Behind a cabinet's outer door, a second door must shield the operator from live parts while five switches are worked through it. Datum: hinge axis; a towards the free edge, z from the floor.

- Opening: a = -18.7 to 493, z = 159 to 2,183.
- Hinges: 16 mm pins, 30 long, are welded into the door's corner above 6.35 mm fixed lugs at z = 350 and 1,880.
- Toggles, 30 wide, at a = 118 and 348 for z = 1,600 and 1,100, and at a = 118 for z = 600. Each projects through the door, 26 mm past its front face, from a 100 x 120 insulating surround, 5 mm behind the door's front face.
- An interlock plate slides on the front, on three M5 screws: (193, 1,120), (273, 1,120) and (233, 1,620).
- A 22 mm quarter-turn latch with two flats 20 apart, at (450, 1,350).
- Cooling air: at least 0.03 m² open, near z = 318.

No gap may admit a 12 mm finger. 300 a year, indoors.

A flat sheet two metres tall would bend when pushed, so the door is a folded pan, 500 x 2,002 x 20 mm, in 2.66 mm DC01. It is laser cut, folded on a brake and powder coated. It leaves 11 mm at top and bottom and less at the sides, all under a finger's width.

The five toggle windows are 90 x 110 mm. Each is 5 mm smaller all round than the surround close behind it, so no finger gets past, and the toggle has 30 mm on each side with the door closed, and at least 25 mm as it swings.

Notches 9 mm high at the hinges clear the 6.35 mm lugs. The latch hole has two flats, which stop the latch body turning. Three 6.4 mm holes take M5 clinch nuts for the interlock's guide screws, so no loose nuts are needed behind.

The grille has 105 slots of 41 x 9 mm in groups of three, turned alternately. That opens 0.039 m².

CAD program (CadQuery, mm):

```python
"""Right inner door.

The origin is the middle of the front face: x towards the hinges, y up, z to the front.
From the brief's datum, a = 239.3 - x, and the height above the floor is 1171 + y.
Constants in X count from the cabinet's middle, where a = 538.3; those in Z count from the floor.
"""

import cadquery as cq

RIB = 2.66
CORNER_GAP = 0.5  # between the flanges of a pan
CLINCH_HOLE = {4: 5.4, 5: 6.4}
SIDES = (-1, 1)
BAY_X = 305
DOOR_D = 20
GRILLE_Z, GRILLE_GROUPS, GRILLE_PITCH, GRILLE_SLOT = 318, (7, 5), 48, (41, 9)
NOTCH_H = 9
KNUCKLE_D = 16
PIVOT = RIB + KNUCKLE_D / 2  # from a door's face and edge to its hinge axis
BARREL_D = 22
BARREL_FLATS = 20
INNER_W = 500
INNER_H = 2002
INNER_X = 299
INNER_Z = 1171
INNER_HINGE_ZS = (350, 1880)
INNER_LATCH_X, INNER_LATCH_Z = 88, 1350
TOGGLE_WINDOW = (90, 110)
SLIDE_RISE = 20
ROW_ZS = (1600, 1100, 600)  # input, bypass and output switches
COLUMN_PITCH = 230
COLUMN_XS = [BAY_X + s * COLUMN_PITCH / 2 for s in SIDES]
SWITCH_AT = [(x, z) for z in ROW_ZS[:2] for x in COLUMN_XS] + [(COLUMN_XS[1], ROW_ZS[2])]


def channel(width, depth, t, length):
    """A folded channel along y that hangs from z = 0, by its outside sizes."""
    base = cq.Workplane("XY", origin=(0, 0, -depth))
    outside = base.box(width, length, depth, centered=(True, True, False)).edges("|Y and >Z").fillet(2 * t)
    inside = base.box(width - 2 * t, length, depth - t, centered=(True, True, False)).edges("|Y and >Z").fillet(t)
    return outside.cut(inside)


def pan(width, height, depth, t):
    """A face on z = 0 with four flanges folded down; those along x close the corners."""
    base = cq.Workplane("XY", origin=(0, 0, -depth))
    reach = height / 2 - t - CORNER_GAP
    ends = base.pushPoints([(0, s * (height - t) / 2) for s in SIDES]).box(
        width, t, depth - 3 * t, centered=(True, True, False)
    )
    sides = base.pushPoints([(s * (width - t) / 2, 0) for s in SIDES]).box(
        t, 2 * reach, depth - 3 * t, centered=(True, True, False)
    )
    return (
        channel(width, depth, t, height - 4 * t)
        .union(channel(height, depth, t, width - 4 * t).rotate((0, 0, 0), (0, 0, 1), 90))
        .union(ends)
        .union(sides)
    )


def grille(door_z):
    """Groups of three slots, turned alternately."""
    columns, rows = GRILLE_GROUPS
    level, upright = [], []
    for i in range(columns):
        for j in range(rows):
            x = (i - columns // 2) * GRILLE_PITCH
            y = GRILLE_Z - door_z + (j - rows // 2) * GRILLE_PITCH
            for step in (-GRILLE_PITCH / 3, 0, GRILLE_PITCH / 3):
                if (i + j) % 2:
                    upright.append((x + step, y))
                else:
                    level.append((x, y + step))
    length, width = GRILLE_SLOT
    return (
        cq.Workplane("XY")
        .pushPoints(level)
        .rect(length, width)
        .pushPoints(upright)
        .rect(width, length)
        .extrude(-RIB)
    )


def barrel(d, flats):
    return cq.Workplane("XY").circle(d / 2).extrude(-RIB).intersect(cq.Workplane("XY").rect(flats, d).extrude(-RIB))


SLIDE_Z = ROW_ZS[1] + SLIDE_RISE
SLIDE_GUIDES = [(-40, 0), (40, 0), (0, ROW_ZS[0] - ROW_ZS[1])]

# quarter-turn latch cut-out, 22.5 x 20.2
double_d = barrel(BARREL_D + 0.5, BARREL_FLATS + 0.2).translate((INNER_LATCH_X - INNER_X, INNER_LATCH_Z - INNER_Z, 0))

notches = (
    cq.Workplane("XY")
    .pushPoints([(INNER_W / 2, z - INNER_Z) for z in INNER_HINGE_ZS])
    .rect(2 * (PIVOT + 1), NOTCH_H)
    .extrude(-DOOR_D)
)

windows = (
    cq.Workplane("XY")
    .pushPoints([(x - INNER_X, z - INNER_Z) for x, z in SWITCH_AT])
    .rect(*TOGGLE_WINDOW)
    .extrude(-RIB)
    .edges("|Z")
    .fillet(4)
)

guide_holes = (
    cq.Workplane("XY", origin=(BAY_X - INNER_X, SLIDE_Z - INNER_Z, 0))
    .pushPoints(SLIDE_GUIDES)
    .circle(CLINCH_HOLE[5] / 2)
    .extrude(-RIB)
)

door = (
    pan(INNER_W, INNER_H, DOOR_D, RIB)
    .cut(double_d)
    .cut(notches)
    .cut(windows)
    .cut(guide_holes)
    .cut(grille(INNER_Z))
)

result = door
```
